This propeller drives an underwater work vehicle, and must push about equally well in both directions. Each vehicle has ten, so 120 a year, and there is no money for a mould.

It turns in a duct of 232 mm bore. From the duct's mouth, along the axis:

- the 15.96 mm drive shaft begins at 16 mm and meets a shoulder at 62;
- a 5 mm cross pin, 30 mm long, passes through the shaft at 58;
- the motor's stationary nose, 56 mm across, begins at 64;
- a nose cone, 48 mm across at its base, bears on the front at 15 and is held by a screw in the shaft's end.

The motor gives 9.5 N·m at 1,500 rpm, 15 at its peak. We want some 340 N of thrust. Sea water to 1,000 m, with sand and the odd piece of rope.

Without a mould, twisted blades are cheapest printed. I sinter the propeller in PA12 powder and ream its 16 mm bore.

Three square-tipped blades reach a radius of 114 mm, which leaves 2 mm to the duct. The pitch is a constant 215 mm. Since it runs both ways, each section is a symmetrical lens with two equal 1 mm edges, not an aerofoil.

The blades thin from about 11 mm at the hub to 3.5 at the tip. A third of the thrust, 113 N, acting some 52 mm out from the hub, bends the root at about 15 MPa, which nylon bears.

The hub is 56 mm across, to run on into the motor's nose, and 47 mm long. Its rear face has a slot 5.4 mm wide that drops over the cross pin. At 15 N·m the pin presses on 7 x 5 mm at each side with 19 MPa. The slot stops inside the hub, so the pin cannot work out.

The part in FreeCAD (millimetres):

```python
"""Propeller."""

import math
import FreeCAD as App
import Part
from FreeCAD import Vector

X = Vector(1, 0, 0)
Z = Vector(0, 0, 1)
BOTH = (-1, 1)
hub_d, hub_from, hub_to, pin_z = 56, 15, 62, 58
blades, blade_tip, blade_pitch, blade_edge_r = 3, 114, 215, 0.5
blade_rows = ((20, 58, 12), (50, 54, 9), (82, 54, 6), (blade_tip + 2, 56, 3.5))  # radius, sweep in degrees, thickness
drive_pin_d = 5
drive_pin_length = 30
bore_d = 16
hub_round = 60


def blade_section(r, sweep, thick):
    """A lens on the cylinder of radius r, sweep degrees wide, laid flat in the plane that touches it. Both edges are fine, as it runs both ways."""
    along = Vector(0, 1, blade_pitch / (2 * math.pi * r)).normalize()
    across = X.cross(along)
    middle = Vector(r, 0, (hub_from + hub_to) / 2)
    half = math.radians(sweep) * r / 2 / along.y
    x, y = half - blade_edge_r, blade_edge_r
    arcs = []
    for s in BOTH:
        for arc in (((x, -y), (half, 0), (x, y)), ((x, y), (0, thick / 2), (-x, y))):
            points = [middle + along * (s * u) + across * (s * v) for u, v in arc]
            arcs.append(Part.Arc(*points).toShape())
    return Part.Wire(arcs)


def make_hub():
    """The hub with its bore, chamfered at the lower end."""
    foot = Vector(hub_d / 2 - 4, 0, hub_from)
    corner = Vector(hub_d / 2, 0, 30)
    a = (foot - corner).normalize()
    half = a.getAngle(Z) / 2
    back = hub_round / math.tan(half)
    start = corner + a * back
    crown = corner + (a + Z).normalize() * (hub_round / math.sin(half) - hub_round)
    end = corner + Z * back
    lines = Part.makePolygon([
        end,
        Vector(hub_d / 2, 0, hub_to),
        Vector(bore_d / 2, 0, hub_to),
        Vector(bore_d / 2, 0, hub_from + 0.5),
        Vector(bore_d / 2 + 0.5, 0, hub_from),
        foot,
        start,
    ])
    profile = Part.Wire([Part.Arc(start, crown, end).toShape()] + lines.Edges)
    return Part.Face(profile).revolve(Vector(0, 0, 0), Z, 360)


def make_propeller():
    """Square-tipped blades of constant pitch, for a duct."""
    blade = Part.makeLoft([blade_section(*row) for row in blade_rows], True, False, False, 8)
    tip = Part.makeCylinder(blade_tip, 2 * hub_to).rotated(Vector(0, 0, 0), Z, 180)
    blade = blade.common(tip)
    propeller = make_hub().multiFuse([blade.rotated(Vector(0, 0, 0), Z, 60 + 360 * k / blades) for k in range(blades)])
    propeller = propeller.removeSplitter()
    width, length = drive_pin_d + 0.4, drive_pin_length + 1
    slot = Part.makeBox(width, length, 8, Vector(-width / 2, -length / 2, pin_z - drive_pin_d / 2 - 0.2))  # for the drive pin
    return propeller.cut(slot)


result = make_propeller()
Part.show(result)
```
